- One of two upright sides of a lifting carriage that carries a seat behind and a sliding mast in front. Inner faces are 76.2 mm apart.
- Datum: y forward, z up, fixed to the carriage.
- Guide bearings on M10 studs at (12, 310) and (12, 486), up to 820 N each, fore and aft.
- Guide pads with two 6 mm pegs, 20 mm apart, and an M6 adjuster between: upright at (31.7, 342) and (31.7, 518); lengthwise at (75.2, 565) and (75.2, 735).
- Actuator pins, 10 mm with 14 mm heads, go in from the side at (−36, 732) and (31, 620).
- M5 screws at (−57.7, 480) and (−57.7, 670).
- Cross plates reach y 107. A cover closes the rear at y −67, a lid the top at z 760.
- Below z 431 it must stay inside a column, y −45 to 120. Above that it may reach out through the column's open back.
- 300 a year.

The carriage is a box on two legs: wide above, where seat and mast join, and narrow below, where it must stay inside the column. A laser-cut S235 plate, 3 mm thick, gives that outline in one piece with no joint at the leg's root.

The leg is 53 mm wide at its foot, z 292, and grows to about 74 mm at z 430. The lower bearing's 820 N acts 120 mm below that: 98 N m on a modulus of 2,775 mm³, or 35 MPa. Above, the plate runs from y −63.5 to y 111, which leaves 4 mm beyond the cross plates for a weld.

Holes for studs, pegs and adjusters are made in a jig once the carriage is welded, because they set how it runs. Two 20 mm ports let the actuator pins in with their heads; they are plugged afterwards. The outline and holes suit both sides, so one plate serves as left and right.

The part in OpenSCAD (millimetres):

```openscad
// Carriage side.

$fn = 96;

T_BACK = 1.21;
T_SIDE = 3.04;
T_PLATE = 4.76;
T_BEAM = 7.94;
SKIN = 3;
TRACK_Y = 12;
TRACK_GAP = 32.2;
TRACK_T = 7.2;
LUG_H = 20;
LIFT_Y = -36;
CAR_REAR = -67;
CAR_FOOT = 431;
CAR_TOP = 760;
CAR_LEG = 292;
CAR_PIN = CAR_TOP - T_BEAM - LUG_H;
ROLLER_Z = [310, 486];
STUD_THREAD = 10;
PAD_T = 1.7;
PEG_D = 6;
PEG_PITCH = 20;
// set screws push the pads off their seats, and so take up what welding and stock leave
PAD_PLAY = 0.1;
PAD_STACK = T_BACK + PAD_T;
FRONT_SET = 2;
PIN_PORT_D = 20;  // the clevis pins pass through the carriage's sides, which are then plugged: nothing open passes the column's top
SIDE_PAD_Y = TRACK_Y + (TRACK_GAP + TRACK_T) / 2;
SIDE_PAD_Z = [342, 518];
MAST_PAD_Z = [565, 735];
SLIDER_T = 12.7;
GUIDE_Y = CAR_REAR + SKIN + SLIDER_T / 2;
GUIDE_Z = [480, 670];
MAST_D = 44.45;
MAST_REAR = 53;
MAST_Y = MAST_REAR + MAST_D / 2;
BRIDGE_FRONT = MAST_REAR + MAST_D + PAD_PLAY + PAD_STACK + FRONT_SET;
ROD_Y = 31;
ROD_PIN = 825;
ROD_SHUT = 205;
ROD_FOOT = ROD_PIN - ROD_SHUT;

ARC_STEPS = 24;

function xy(c) = [c[0], c[1]];
function unit(v) = v / norm(v);

// Points of an arc of radius r that rounds corner p between its neighbours a and b.
function arc(a, p, b, r) =
    let (
        u = unit(a - p),
        v = unit(b - p),
        angle = acos(u * v),
        centre = p + unit(u + v) * r / sin(angle / 2),
        start = p + u * r / tan(angle / 2) - centre,
        from = atan2(start[1], start[0]),
        turn = (u[1] * v[0] - u[0] * v[1] > 0 ? 1 : -1) * (180 - angle)
    )
    [for (i = [0 : ARC_STEPS])
        let (t = from + turn * i / ARC_STEPS)
        centre + r * [cos(t), sin(t)]];

// A face through corners [u, v] or [u, v, radius].
module outline(corners) {
    n = len(corners);
    polygon([
        for (i = [0 : n - 1])
            let (c = corners[i])
            each len(c) == 2
                ? [c]
                : arc(xy(corners[(i + n - 1) % n]), xy(c), xy(corners[(i + 1) % n]), c[2])
    ]);
}

module holes(d, spots) {
    for (s = spots) translate(s) circle(d = d);
}

SIDE_PEGS = [
    for (z = SIDE_PAD_Z, k = [1, -1]) [SIDE_PAD_Y, z + k * PEG_PITCH / 2],
    for (z = MAST_PAD_Z, k = [1, -1]) [MAST_Y + k * PEG_PITCH / 2, z]
];
SIDE_SETS = [
    for (z = SIDE_PAD_Z) [SIDE_PAD_Y, z],
    for (z = MAST_PAD_Z) [MAST_Y, z]
];
PIN_PORTS = [[LIFT_Y, CAR_PIN], [ROD_Y, ROD_FOOT]];

rear = CAR_REAR + 3.5;
front = BRIDGE_FRONT + T_PLATE + 4;

rotate([90, 0, 90])
    linear_extrude(height = T_SIDE)
        difference() {
            outline([
                [rear, CAR_FOOT + 2],
                [-22, CAR_FOOT + 2, 12],
                [TRACK_Y - 20, CAR_LEG, 6],
                [TRACK_Y + 33, CAR_LEG, 6],
                [TRACK_Y + 44, 500, 60],
                [front, 534, 6],
                [front, CAR_TOP],
                [rear, CAR_TOP]
            ]);
            holes(PIN_PORT_D, PIN_PORTS);
            holes(STUD_THREAD + 0.1, [for (z = ROLLER_Z) [TRACK_Y, z]]);
            holes(PEG_D, SIDE_PEGS);
            holes(6, SIDE_SETS);  // M6
            holes(5.1, [for (z = GUIDE_Z) [GUIDE_Y, z]]);
        }
```
